In a dosing drive, this slide carries a syringe's plunger up and down over 60 mm with 100 N, at most 180 N. From the lead screw's axis, x sideways and y toward the syringe, in mm: an 8 mm guide rod stands at 22/0 and runs in two linear ball bearings, 15 × 24; the screw's nut has a 10.2 mm body and a flange with holes at ±8/0; a pin with an 8 mm end, 9 mm long, reaches forward at x = 0 to the plunger at y = 40, and a slot in a plate at y = 18 keeps it from swinging sideways. A small flag for the home sensor sits on top, with M3 screws at 7.5/−17 and 7.5/−23; with the slide at its top there are 33 mm free above the pin, only 22 mm under the home sensor at 0/−20, and a motor behind y = −34, and at its lowest there are 46 mm below the pin. Yearly number: 300.

Screw and plunger are 40 mm apart, so the slide must bear a tilting moment of 100 × 40 = 4 N m. The two bearings are set end to end, 24 mm between centres, and each takes 167 N, or 300 N at peak. That fixes the height at 48 mm.

With bores for screw and guide side by side, a solid block milled from 6061-T6 is simplest. It is 46 × 44 mm, with one corner cut away where nothing is needed, and anodised black.

The bearings slide into one reamed 15.03 mm bore, so they are in line. An M4 thread 11 mm from the bore's centre at each end takes a screw and washer, which keep them in without pressing.

The pin's seat is reamed to 8 mm at 30 mm from the bottom. The wall before the screw's bore is 9.6 mm there, so the 9 mm pin end stays clear of the screw.

CAD program (build123d, mm):

```python
"""Syringe block. Rides on two linear bearings and carries the drive pin.
The lead screw's axis stands at x = 0, y = 272; z = 0 is the underside."""

from dataclasses import dataclass
from math import cos, radians, sin, tan
from build123d import *

UP, DOWN = (0, 0, 1), (0, 0, -1)
NEAR = (0, -1, 0)
HANGING = (Align.CENTER, Align.CENTER, Align.MAX)


def polar(radius, angle, centre=(0, 0)):
    return (centre[0] + radius * cos(radians(angle)), centre[1] + radius * sin(radians(angle)))


def ring(radius, count, first=0, centre=(0, 0)):
    return [polar(radius, first + 360 * k / count, centre) for k in range(count)]


def level(points, z):
    return [(x, y, z) for x, y in points]


FLAG_HOLES = [(7.5, -3), (7.5, 3)]
SLIP = 0.03
NUT_PITCH = 16
SYRINGE_SCREW, SYRINGE_GUIDE, SYRINGE_SENSOR = (0, 272), (22, 272), (0, 252)
BLOCK_X, BLOCK_Y, Z_BLOCK, BLOCK_H = (-13, 33), (243, 287), 96, 48
KEEPER = (SYRINGE_GUIDE[0], SYRINGE_GUIDE[1] - 11)  # a screw and washer at each end keep the linear bearings in the block
Z_DRIVE_PIN = 126
PITCH = {3: 0.5, 4: 0.7, 5: 0.8, 6: 1, 8: 1.25, 10: 1}  # M10 is the fine thread
LEAD_IN = 0.4


@dataclass(frozen=True)
class Bore:
    """A drilled hole. depth is that of its full diameter; a blind one ends in the drill's point."""
    at: tuple
    along: tuple
    d: float
    depth: float
    blind: bool = False
    thread: float = 0
    thread_depth: float = 0
    sink: float = 0
    reamed: bool = False


def tapped(points, along, size, depth, through=False):
    core = round(size - PITCH[size], 1)
    return [Bore(p, along, core, depth if through else depth + 3 * PITCH[size], not through, size, depth) for p in points]


def reamed(points, along, d, depth, blind=False, lead=LEAD_IN):
    """Its mouth, where the mating part comes in, has a chamfer."""
    return [Bore(p, along, d, depth, blind, sink=round(d + 2 * lead, 1) if lead else 0, reamed=True) for p in points]


def drilled(points, along, d, depth, blind=False):
    return [Bore(p, along, d, depth, blind) for p in points]


def drill(bores):
    """Cuts the holes into the piece that is being built."""
    for b in bores:
        mouth = Plane(b.at, z_dir=-Vector(b.along))
        with Locations(mouth):
            Cylinder(b.d / 2, b.depth, align=HANGING, mode=Mode.SUBTRACT)
            if b.thread:
                Cylinder(b.thread / 2, b.thread_depth, align=HANGING, mode=Mode.SUBTRACT)
            if b.sink:
                Cone(0, b.sink / 2, b.sink / 2, align=HANGING, mode=Mode.SUBTRACT)
        if b.blind:
            with Locations(mouth.offset(-b.depth)):
                Cone(0, b.d / 2, b.d / 2 / tan(radians(59)), align=HANGING, mode=Mode.SUBTRACT)


def rounded_polygon(corners):
    """A flat outline from corners (x, y); a third number is that corner's radius."""
    with BuildSketch() as flat:
        with BuildLine():
            Polyline([c[:2] for c in corners], close=True)
        make_face()
        for c in corners:
            if len(c) == 3:
                fillet(flat.vertices().sort_by_distance((*c[:2], 0))[0], c[2])
    face = flat.face()
    return face if face.normal_at().Z > 0 else -face


def pair(centre, pitch, angle=0):
    return ring(pitch / 2, 2, angle, centre)


DRIVE_PIN_D = 8


def block_outline():
    return rounded_polygon([(BLOCK_X[0], BLOCK_Y[0], 3), (14, BLOCK_Y[0], 3), (BLOCK_X[1], 262, 6), (BLOCK_X[1], BLOCK_Y[1], 3), (BLOCK_X[0], BLOCK_Y[1], 3)])


SYRINGE_NUT_SCREWS = pair(SYRINGE_SCREW, NUT_PITCH)
SYRINGE_FLAG_SCREWS = [(SYRINGE_SENSOR[0] + x, SYRINGE_SENSOR[1] + y) for x, y in FLAG_HOLES]
BLOCK_BORES = (reamed(level([SYRINGE_GUIDE], BLOCK_H), DOWN, 15 + SLIP, BLOCK_H) + drilled(level([SYRINGE_SCREW], BLOCK_H), DOWN, 10.8, BLOCK_H)
               + tapped(level(SYRINGE_NUT_SCREWS + SYRINGE_FLAG_SCREWS, BLOCK_H), DOWN, 3, 8) + tapped(level([KEEPER], BLOCK_H), DOWN, 4, 7))
BLOCK_SIDE_BORES = reamed([(0, BLOCK_Y[1], Z_DRIVE_PIN - Z_BLOCK)], NEAR, DRIVE_PIN_D, 14) + tapped(level([KEEPER], 0), UP, 4, 7)
outline = block_outline()
thickness = BLOCK_H
bores = BLOCK_BORES + BLOCK_SIDE_BORES

with BuildPart() as piece:
    extrude(outline, thickness, dir=UP)
    drill(bores)

result = piece.part
```
